An underwater vehicle's tether must be held at its lift lug, so that a pull never reaches the connector. The tether is 18 mm thick with a soft jacket, and runs level along one face of the lug.

Datum is the tether's line. The lug is 8 mm thick, with M5 threads right through it 16 mm above and 16 mm below that line, at three stations 68 mm apart. Its top edge is 24 mm above the line, and nothing may stand over it.

If the tether snags, the thrusters can pull 460 N, about 150 N at each station. The tether also swings where it leaves, and its jacket must not be cut. Sea water and weather. I want one piece that serves everywhere: six a vehicle, 72 a year.

Two equal halves closing on the jacket make a station. Each is a block of stainless steel 316, 46 mm high, 14 mm thick and 20 mm long along the tether, laser-cut in profile from plate, then drilled and milled round at the ends and along the edges of its bore.

The half-round is cut for a 17 mm bore, so when the faces meet they squeeze the 18 mm jacket by 1 mm. The closed faces set the squeeze, not the fitter's arm. With friction of 0.3 on both halves, 150 N needs a clamping force of about 250 N.

A sharp edge would cut the jacket where the tether swings. Both ends of the bore are rounded to a 4 mm radius, which leaves 12 mm of straight grip. The bore's long edges, where the halves meet, are rounded to 1 mm. The jacket is 1 mm wider than the 17 mm bore, so it would rest on sharp edges first, and could be cut or nipped as the screws close; the rounding opens the mouth to 18.9 mm, and leads the jacket into the narrower bore without a sharp edge. It is milled after the bore's ends, since their flare would cut away a rounding made in the laser's profile. So it follows the edges out through both ends, and on along the ends of the joint. Two 5.5 mm holes, 32 mm apart, let long M5 screws pass both halves into the lug. There is 4.75 mm of steel between hole and bore, or 3.8 mm at the joint, where its edges are rounded, and 5.5 mm behind the tether. At 46 mm high, the block stays 1 mm under the lug's top.

CAD program (CadQuery, mm):

```python
"""Tether grip. Half a grip; two of them squeeze the tether's jacket, which leaves them over bell mouths.

The tether's line is the z axis, x is upright, and the halves meet at y = 0.
"""

import cadquery as cq

TETHER_D = 18
GRIP = (46, 14, 20)
GRIP_SCREWS = 16
GRIP_SQUEEZE = 1
GRIP_BELL = 4
GRIP_LIP = 1  # the jacket is wider than the bore, and meets these edges first as the halves close
CLEAR = {3: 3.4, 4: 4.5, 5: 5.5, 6: 6.6, 8: 9}
SIDES = (-1, 1)

length, thick, width = GRIP
bore_r = (TETHER_D - GRIP_SQUEEZE) / 2

grip = (
    cq.Workplane("XY", origin=(0, 0, -width / 2))
    .moveTo(bore_r, 0)
    .lineTo(length / 2, 0)
    .lineTo(length / 2, thick)
    .lineTo(-length / 2, thick)
    .lineTo(-length / 2, 0)
    .lineTo(-bore_r, 0)
    .threePointArc((0, bore_r), (bore_r, 0))
    .close()
    .extrude(width)
)
grip = grip.edges("%CIRCLE").fillet(GRIP_BELL)
grip = (
    grip.edges("|Z")
    .filter(lambda e: abs(e.Center().x) < bore_r + GRIP_LIP)
    .fillet(GRIP_LIP)  # runs on through the bell mouths
)
grip = grip.cut(
    cq.Workplane("XZ")
    .pushPoints([(side * GRIP_SCREWS, 0) for side in SIDES])
    .circle(CLEAR[5] / 2)
    .extrude(-thick)
)

result = grip
```
